Four push buttons on the back of our robot each release one brake, and the arm can drop when one is pressed. Nobody may press one by leaning on it, or two at once; a fingertip on purpose must still work.

The buttons sit in a vertical row at 22 mm pitch on a 4 mm steel plate, which may still take extra holes. The plate closes a room that must stay watertight (IP67), and the buttons' circuit board stands 8 mm behind it. Take the plate's outer face and the middle of the row as datum. Each button wears a round rubber cap, 17 mm across and 11 mm proud of the plate. You have 70 mm of width and 110 mm of height round the row. Expect knocks from boots and pallets, and hosing. Quantity: 300 a year.

Each button gets a well of its own. A block 20 mm thick leaves the 11 mm caps 9 mm below the surface, so a palm or a boot can't reach them. The wells are 19 mm, which clears the 17 mm caps by 1 mm all round and lets a fingertip in. At 22 mm pitch, 3 mm of metal stays between neighbours.

One finger or a palm can't press two at once, but two fingers in neighbouring wells still can, and no open well that lets a fingertip in would stop them. The block alone misses that need, so I ask the circuit board's designer to make the buttons release only one brake at a time. Each button gets a changeover contact, its own or a small relay's, and the buttons' supply runs through the four in turn from the top. A pressed button takes the supply for its own brake and cuts off the buttons below, so two pressed together free one brake, never two. The controller's line reaches each brake past these contacts, through a diode of its own, and still frees all four together when the robot runs. The block needs no change for this. But the board doesn't have these contacts yet, and until it does, two fingers can still free two brakes and the need stays unmet, so no robot should go out without them.

At 300 a year a mould makes no sense. I saw the block from 50 × 20 mm aluminium flat bar, 94 mm long, drill it in a jig, tumble it and anodise it against the wet. All holes go straight through, so one set-up does it.

Two M5 screws, 18 mm either side of the row's middle, hold it to threads in the plate. There they stand clear of the wells by almost 9 mm. Their threads go right through the plate, so the screws take thread sealant to keep the hose water out. At M5 × 25 they end 1 mm behind the plate, 7 mm short of the board.

The part in FreeCAD (millimetres):

```python
"""Button guard. z = 0 is the plate's outer face, and UP points out of the plate; the vertical row runs along y, with its middle at the origin."""

import FreeCAD as App
import Part
from FreeCAD import Vector

UP = Vector(0, 0, 1)
SIDES = (-1, 1)  # left and right of the row

BUTTONS = [(0, y) for y in (-33, -11, 11, 33)]
GUARD = (50, 94, 20)
GUARD_WELLS = [Part.makeCylinder(19 / 2, GUARD[2], Vector(x, y, 0), UP) for x, y in BUTTONS]
GUARD_HOLES = [Part.makeCylinder(5.5 / 2, GUARD[2], Vector(18 * s, 0, 0), UP) for s in SIDES]

guard = Part.makeBox(*GUARD, Vector(-GUARD[0] / 2, -GUARD[1] / 2, 0))
guard = guard.cut(GUARD_WELLS + GUARD_HOLES)

result = guard
Part.show(result)
```
